A robot's push rod pivots on a headed pin that passes through two ball bearings and the rod's eye. This small piece closes the stack at the pin's plain end.

Requirements:
- It presses on the bearing's inner ring, Ø25 inside and Ø32 outside, and must not touch the outer ring or the seal.
- The pin ends 0.5 mm below the ring's face and has an M8 thread in its middle.
- Clamping force about 20 kN.
- A cover leaves 6 mm over the ring, for this piece and whatever holds it.
- It comes off with a hand key at service.
- 600 a year are needed.

Six millimetres are too few for a washer with an ordinary M8 head on top, since the head alone is 8 mm high. So the screw is countersunk and the washer is thick enough to swallow it: 5 mm, with a 90° sink that opens to Ø17.9. The sink is about 4.5 mm deep, the screw ends flush, and 1 mm is left under the cover.

The outside is Ø31.5, just inside the ring's Ø32, so it bears on the inner ring and clears the seal. Between its broken edge at Ø30.9 and the ring's rounded bore edge at about Ø26.2, 20 kN press with roughly 95 MPa, which even C45 would take easily.

It also bends, though, and there C45 falls short. The screw's head presses at about Ø14 and the ring answers at about Ø28, so the lever is 7 mm and the washer's section carries 20,000 × 7 / 2π = 22,300 N mm. Even when it yields right through (plastic modulus 57 mm³), that takes 390 MPa, and normalised C45 yields at about 300: the washer would dish. So it is made of 42CrMo4, quenched and tempered to a yield point of at least 750 MPa, which is 1.9 times what it needs.

It is turned from bar that is bought quenched and tempered, with its edges broken by 0.3 mm, then blackened.

The model, in FreeCAD:

```python
"""Push washer."""

import FreeCAD as App
import Part
from FreeCAD import Vector

CLEAR = {3: 3.4, 4: 4.5, 5: 5.5, 6: 6.6, 8: 9, 10: 11, 12: 13.5}
SUNK_HEAD = {6: 13.44, 8: 17.92}


def turned(profile):
    points = [Vector(d / 2, 0, z) for d, z in profile]
    face = Part.Face(Part.makePolygon(points + points[:1]))
    return face.revolve(Vector(0, 0, 0), Vector(0, 0, 1), 360)


size = 0.3
PUSH_COLLAR = 31.5
PUSH_WASHER_T = 5  # it bends over the pin's end, so it is of 42CrMo4, quenched and tempered to yield at 750 MPa or more
PUSH_WASHER = [
    (CLEAR[8], 0),
    (PUSH_COLLAR - 2 * size, 0),
    (PUSH_COLLAR, size),
    (PUSH_COLLAR, PUSH_WASHER_T - size),
    (PUSH_COLLAR - 2 * size, PUSH_WASHER_T),
    (SUNK_HEAD[8], PUSH_WASHER_T),
    (CLEAR[8], PUSH_WASHER_T - (SUNK_HEAD[8] - CLEAR[8]) / 2),
]

result = turned(PUSH_WASHER)
Part.show(result)
```
